- Use: stays on a robot's wrist, so that whole grippers can be exchanged quickly and come back to the same place.
- Datum: tool axis, on the lower face of a rotary feed-through; x towards its dowel.
- Above: centring boss 80 mm, 4 mm high; six M10 screws on a 125 mm circle, the first at 30°; dowel 10 mm at x = 62.5. These screws pass through to the robot's flange.
- Below: gripper plate with a 147 mm round opening; four M10 screws from below at (±100, ±60); two 10 mm dowels at (±100, 0).
- Beside it: a valve block's ports reach in to y = 113.
- Load in a hard stop: 2.7 kN pull, 350 N m tilt, 650 N m about the axis.
- 300 a year, plus spares.

Everything happens in one plane, so a flat plate is enough: 230 × 170 × 12 mm of 6061, laser-cut, then drilled and reamed in a jig. The laser also cuts the 80.4 mm centre hole for the boss. The two reamed dowel holes at (±100, 0) bring each gripper back to the same place on the plate. The plate itself has one dowel and 0.2 mm of play all round the boss, so it can turn by 0.2° either way until its screws are tight. It then stays on the robot; whenever the six screws through the feed-through have been loosened, for a new plate or for other work, the robot's positions must be checked.

The gripper's screws lie outside the feed-through's, about 54 mm from the nearest one, so the corners bend. Tilt in its worst direction puts 1.7 kN on one corner and pull 0.7 kN, together 2.4 kN. Over a 60 mm strip that is 2400 × 54 / 1440 = 90 MPa, a third of the yield strength of 6061-T6. Twelve millimetres also gives M10 threads 1.2 diameters deep.

At 85 mm from the axis the edge stays 28 mm clear of the valve ports. Anodising hardens the faces against repeated gripper changes.

The part in FreeCAD (millimetres):

```python
"""Tool adapter. z = 0 is its lower face; the brief's datum lies on its upper face, at z = 12."""

import math
import FreeCAD as App
import Part
from FreeCAD import Vector

STOCK = 3  # the drilling tools start this far above a face
CLEAR = {3: 3.4, 4: 4.5, 5: 5.5, 6: 6.6, 8: 9, 10: 11, 12: 13.5, 16: 17.5, 20: 22, 24: 26}
ISO_PCD = 125
ISO_PILOT = 80
ISO_DOWEL = 10
PLATE_T = 12
ADAPTER, ADAPTER_PITCH = (230, 170), (200, 120)


def polar(r, angle):
    return r * math.cos(math.radians(angle)), r * math.sin(math.radians(angle))


def circle_of(d, count, start=0):
    return [polar(d / 2, start + 360 * k / count) for k in range(count)]


def grid(dx, dy, x=0, y=0):
    """The corners of a rectangle; two points if one side is nothing."""
    return sorted({(x + i * dx / 2, y + j * dy / 2) for i in (-1, 1) for j in (-1, 1)})


def drill(spots, d):
    return [Part.makeCylinder(d / 2, PLATE_T + 2 * STOCK, Vector(x, y, -STOCK)) for x, y in spots]


ORIGIN = (0, 0)
TOOL_SCREWS, DOWEL_AT = circle_of(ISO_PCD, 6, 30), (ISO_PCD / 2, 0)


def panel(length, width, r, t):
    box = Part.makeBox(length, width, t, Vector(-length / 2, -width / 2, 0))
    corners = [e for e in box.Edges if e.BoundBox.ZLength > t / 2]
    return box.makeFillet(r, corners)


ADAPTER_SCREWS, ADAPTER_DOWELS = grid(*ADAPTER_PITCH), grid(ADAPTER_PITCH[0], 0)
ADAPTER_HOLES = [
    *drill(TOOL_SCREWS, CLEAR[10]),  # screws
    *drill(ADAPTER_SCREWS, 10),  # gripper screws
    *drill([DOWEL_AT, *ADAPTER_DOWELS], ISO_DOWEL),  # dowels
]


def tool_adapter():
    """Stays on the robot with the feed-through; the whole gripper comes off it by four screws."""
    pilot = drill([ORIGIN], ISO_PILOT + 0.4)
    return panel(*ADAPTER, 20, PLATE_T).cut(pilot + ADAPTER_HOLES)


result = tool_adapter()
Part.show(result)
```
